- Carries two drive motors and their bevel pinions in the hull of a small crawler, and sets both bevel meshes.
- Datums: the cross axle's centre line, and the hull rib the part stands on. Distances run forward from the axle.
- Pinion axes: 18.5 mm above the rib, 16.5 mm either side of the middle.
- Pinion bearings: 12 x 21 x 5 at 24 to 29 mm, and 10 x 19 x 5 at 38 to 43 mm.
- Motors: faces at 49 mm, 16 mm pilots, four M3 threads on a 13 mm radius at 45°.
- Bevel wheels: on the axle, 22.8 mm in radius, so they turn 1.2 mm from the bearing face at 24 mm.
- Rib: two 3 mm pins, 3 mm high, on the middle line at 26.5 and 46 mm; M4 threads at 32.5 and 40.5 mm.
- It goes in from the front, with its motors on, between fixed pins whose ends are 65 mm apart.
- Load: 2.7 N m peak at each pinion, about 420 N at the teeth.
- Dry, greased room; 60 a year.

Both meshes depend on where four bearings sit, and the two motors must line up with them, so one solid block of 6061 holds them all. The bearing seats and the motor pilot of each axis are bored in one set-up, and the pinion's load stays off the gearhead's shaft.

The block is 25 mm thick, from the 24 mm bearing face to the motor face at 49 mm. It is 62 mm wide, which passes the hull's pins with 1.5 mm a side and leaves 4 mm outside the larger bores. At 32 mm high it has 3 mm of metal over them.

A 3.02 mm slot in the foot is open toward the axle. It slides over both pins until its round end meets the front one, which fixes the block lengthwise and square without measuring. Two M4 holes run down between the bores from the top, where a key reaches them. The motor screws pass through 3.2 mm holes from the axle side. They have button heads, 1.65 mm high; a cap head, 3 mm high, would touch the bevel wheel.

The part in FreeCAD (millimetres):

```python
"""Motor bulkhead. x = 0 is the axle and x runs aft, so distances forward are negative; the rib's top is at z = 54. It carries each pinion in two bearings, and passes between the fixed pins with 1.5 a side. Its slot slides over the hull's two pins until the front one stops it, which sets both meshes."""

import math

import FreeCAD as App
import Part
from FreeCAD import Vector

UP = Vector(0, 0, 1)
AFT = Vector(1, 0, 0)
SIDES = (-1, 1)  # left, right
CLEARANCE = {2: 2.4, 2.5: 2.9, 3: 3.4, 4: 4.5, 5: 5.5, 6: 6.6, 8: 9}
UNDERSIZE = 0.02
B6801 = (12, 21, 5)
B6800 = (10, 19, 5)
AXLE_Z = 72.5
RIB_TOP = 54
MOTOR_Y, BULKHEAD_X, BULKHEAD_T, BULKHEAD_HALF, BULKHEAD_TOP = 16.5, -49, 25, 31, 86
PINION_BEARINGS = (-BULKHEAD_X - BULKHEAD_T, 38)  # from the axle
MOTOR_BOLTS = 13
MOTOR_PILOT = 16
BULKHEAD_SCREWS, BULKHEAD_PINS, GUIDE_PIN, GUIDE_RISE = [(-40.5, 0), (-32.5, 0)], [(-46, 0), (-26.5, 0)], (3, 8), 3


def polar(radius, angle):
    return radius * math.cos(math.radians(angle)), radius * math.sin(math.radians(angle))


def circle_of(radius, count, first=0):
    return [polar(radius, first + 360 * k / count) for k in range(count)]


def on_x(x, spots):
    return [Vector(x, y, z) for y, z in spots]


def on_z(z, spots):
    return [Vector(x, y, z) for x, y in spots]


def shifted(spots, u=0, v=0):
    return [(a + u, b + v) for a, b in spots]


def holes(shape, points, way, d, depth):
    """Holes in a face that looks along way."""
    for p in points:
        shape = shape.cut(Part.makeCylinder(d / 2, depth, p, -way))
    return shape


def lead_in(shape, points, way, d, size=0.5):
    for p in points:
        shape = shape.cut(Part.makeCone(d / 2 + size, d / 2, size, p, -way))
    return shape


MOTOR_SCREWS = circle_of(MOTOR_BOLTS, 4, 45)

face, width = BULKHEAD_X + BULKHEAD_T, GUIDE_PIN[0] + UNDERSIZE
bulkhead = Part.makeBox(BULKHEAD_T, 2 * BULKHEAD_HALF, BULKHEAD_TOP - RIB_TOP, Vector(BULKHEAD_X, -BULKHEAD_HALF, RIB_TOP))
for s in SIDES:
    axis = [Vector(face, s * MOTOR_Y, AXLE_Z)]
    for d, depth in ((B6801[1], B6801[2]), (B6800[1], face + PINION_BEARINGS[1] + B6800[2] + 0.3), (MOTOR_PILOT, BULKHEAD_T)):
        bulkhead = holes(bulkhead, axis, AFT, d, depth)
    bulkhead = lead_in(bulkhead, [Vector(face - B6801[2], s * MOTOR_Y, AXLE_Z)], AFT, B6800[1], 0.3)
    bulkhead = holes(bulkhead, on_x(face, shifted(MOTOR_SCREWS, s * MOTOR_Y, AXLE_Z)), AFT, 3.2, BULKHEAD_T)
bulkhead = holes(bulkhead, on_z(BULKHEAD_TOP, BULKHEAD_SCREWS), UP, CLEARANCE[4], BULKHEAD_TOP - RIB_TOP)

# the slot is round at the front pin and open at the aft face
front, r = BULKHEAD_PINS[0][0], width / 2
a = Vector(front, r, RIB_TOP)
b = Vector(front, -r, RIB_TOP)
c = Vector(face + 1, -r, RIB_TOP)
d = Vector(face + 1, r, RIB_TOP)
outline = Part.Wire([
    Part.Arc(a, Vector(front - r, 0, RIB_TOP), b).toShape(),
    Part.LineSegment(b, c).toShape(),
    Part.LineSegment(c, d).toShape(),
    Part.LineSegment(d, a).toShape(),
])
slot = Part.Face(outline).extrude(Vector(0, 0, GUIDE_RISE + 0.5))
bulkhead = bulkhead.cut(slot)

result = bulkhead.removeSplitter()
Part.show(result)
```
